The moving rod of a 200 mm actuator joins its drive nut to the front eye. Load: 7500 N push, 3000 N pull. Splashes reach it. 30,000 a year.

Heights are from the nut's collar.
- Nut: a 40 mm spigot with an M22x1.5 outside thread from 4.5 mm up. The rod is screwed home, then turned back less than one turn until a 3 mm lock pin finds a slot at 3.75 mm.
- Eye: two bushes with 15 mm shanks, pressed in from both sides at 267 mm.
- Plug: its rim rests on the rod's end at 285 mm. Its shank is 19.7 mm, with an O-ring 21 mm outside at 255 mm, below the eye.
- Front guide: 25.2 mm bore, with a wiper 24.5 mm inside. It is slid over the eye's end before the bushes are fitted.
- A 17 mm washer on the screw must pass inside.

Drawn 6061-T6 tube, 25 mm outside and 20 inside, suits guide and washer with little cutting. It carries 7500 N over 177 mm², or 42 MPa. At the thread 111 mm² is left, for 68 MPa. Anodising protects the sliding surface.

The rod is 284.25 mm long and starts 0.75 mm above the collar, half a thread pitch, so that it can be turned back to the slot. The nut's end is bored to 20.5 mm and threaded to a depth of 42 mm, behind a plain 22.1 mm mouth that lets the spigot in. The lock pin's hole is 3 mm from the end.

Both seals must slide on without being cut. The outside tapers at 18° to 24 mm, under the wiper's 24.5. The mouth opens to 21.4 mm, over the O-ring's 21. The wiper also crosses the eye's hole, so both its mouths have a 30° chamfer, 0.7 mm deep.

The plug's O-ring crosses the same hole from inside. It swells 0.5 mm into the hole, where sharp edges would cut it, and splashes would then reach the screw. So both inner edges have a 30° chamfer, 0.7 mm deep, too. The bushes bear on the 40 mm² of wall between the chamfers, at 186 MPa under 7500 N, below the alloy's yield of 240 MPa.

The part in build123d (millimetres):

```python
"""Rod. It is built from z = 0 at its nut end, 0.75 mm above the nut's collar; NUT_Z, ROD_TOP, REAR_PIN_Z and FRONT_PIN_Z count from the actuator's rear end, LOCK_PIN_Z from the rod's nut end."""

import math
from build123d import *

CLOSED_LENGTH = 375
REAR_PIN_Z = 16
FRONT_PIN_Z = REAR_PIN_Z + CLOSED_LENGTH
ROD_D, ROD_BORE, ROD_TOP, ROD_EDGE = 25, 20, 409, 0.3
ROD_SEAT, ROD_SEAT_L = 20.5, 45  # bored at the nut's end
SEAL_LEAD_ANGLE, SEAL_LEAD_BLEND = 18, 2  # lead-in for an O-ring, ISO 3601-2
ROD_NOSE_L, ROD_MOUTH_L = 1.6, 2.2  # the lead-ins of the wiper and of the plug's O-ring
EYE_RAMP_DEPTH, EYE_RAMP_ANGLE = 0.7, 30  # a chamfer under each bush's flange leads the wiper over the cross hole, and one in the bore leads the plug's O-ring
ROD_PILOT, ROD_PILOT_L = 22.1, 6
ROD_THREAD, ROD_THREAD_PITCH, ROD_THREAD_L = 22, 1.5, 42  # M22x1.5
LOCK_PIN = (3, 4)
LOCK_PIN_Z = 3
ROD_GAP = ROD_THREAD_PITCH / 2
EYE_D = 22.5
EYE_SHANK_D = 15
NUT_Z = 110
NUT_COLLAR = 14


def tan(degrees):
    return math.tan(math.radians(degrees))


def polar(radius, degrees):
    return radius * math.cos(math.radians(degrees)), radius * math.sin(math.radians(degrees))


def disc(diameter, plane, at=(0, 0)):
    with BuildSketch(plane) as sketch:
        with Locations(at):
            Circle(diameter / 2)
    return sketch.sketch


ROD_Z = NUT_Z + NUT_COLLAR + ROD_GAP
ROD_L = ROD_TOP - ROD_Z


def eye_ramp_height(radius, degrees):
    """The chamfer's height over the rod's axis, at a radius and an angle round the cross hole; it follows the hole's saddle-shaped rim."""
    rim = math.sqrt((ROD_D / 2) ** 2 - polar(EYE_SHANK_D / 2, degrees)[1] ** 2)
    return rim - EYE_RAMP_DEPTH + (radius - EYE_SHANK_D / 2) * tan(EYE_RAMP_ANGLE)


def eye_ramp():
    """What the chamfer takes from one mouth of the cross hole, along z; the rod lies along x."""
    inner, outer = (Edge.make_spline([(*polar(r, a), eye_ramp_height(r, a)) for a in range(0, 360, 10)], periodic=True, parameters=list(range(37))) for r in (EYE_SHANK_D / 2 - 1, EYE_D / 2))
    with BuildPart() as ramp:
        extrude(Face.make_surface_from_curves(inner, outer), amount=ROD_D / 2, dir=(0, 0, 1))
    return ramp.part


def bore_ramp_height(radius, degrees):
    """The inner chamfer's height over the rod's axis; it falls away from the cross hole, at its angle to the bore."""
    side = polar(EYE_SHANK_D / 2, degrees)[1]
    rim = math.sqrt((ROD_BORE / 2) ** 2 - side**2)
    fall = math.degrees(math.atan(side**2 / rim / (EYE_SHANK_D / 2)))  # of the bore itself
    return rim + EYE_RAMP_DEPTH - (radius - EYE_SHANK_D / 2) * tan(EYE_RAMP_ANGLE + fall)


def bore_ramp():
    """What the inner chamfer takes from the cross hole's edge in the bore; it lies as the outer one does."""
    inner, outer = (Edge.make_spline([(*polar(r, a), bore_ramp_height(r, a)) for a in range(0, 360, 10)], periodic=True, parameters=list(range(37))) for r in (EYE_SHANK_D / 2 - 1, EYE_SHANK_D / 2 + 1.5))
    with BuildPart() as ramp:
        extrude(Face.make_surface_from_curves(inner, outer), amount=2 * EYE_RAMP_DEPTH, dir=(0, 0, -1))
    return ramp.part


def across(x, y, z, side):
    """A place whose z points along +x (side = 1) or -x."""
    return Pos(x, y, z) * Rot(0, 90 * side, 0)


bore, outer, slope, ramps = ROD_BORE / 2, ROD_D / 2, tan(SEAL_LEAD_ANGLE), (eye_ramp(), bore_ramp())
with BuildPart() as rod:
    with BuildSketch(Plane.XZ) as wall:
        Polygon((bore, 0), (outer - ROD_EDGE, 0), (outer, ROD_EDGE), (outer, ROD_L - ROD_NOSE_L), (outer - ROD_NOSE_L * slope, ROD_L), (bore + ROD_MOUTH_L * slope, ROD_L), (bore, ROD_L - ROD_MOUTH_L), align=None)
        fillet(wall.vertices().filter_by_position(Axis.Y, ROD_L / 2, ROD_L - ROD_EDGE), SEAL_LEAD_BLEND)
    revolve(axis=Axis.Z)
    for diameter, depth in ((ROD_SEAT, ROD_SEAT_L), (ROD_THREAD, ROD_THREAD_L), (ROD_PILOT, ROD_PILOT_L)):
        extrude(disc(diameter, Plane.XY), amount=depth, mode=Mode.SUBTRACT)
    extrude(disc(LOCK_PIN[0], Plane.XZ, (0, LOCK_PIN_Z)), amount=-ROD_D, mode=Mode.SUBTRACT)
    extrude(disc(EYE_SHANK_D, Plane.YZ, (0, FRONT_PIN_Z - ROD_Z)), amount=ROD_D, both=True, mode=Mode.SUBTRACT)
    with Locations(*[across(0, 0, FRONT_PIN_Z - ROD_Z, side) for side in (-1, 1)]):
        for ramp in ramps:
            add(ramp, mode=Mode.SUBTRACT)

result = rod.part
```
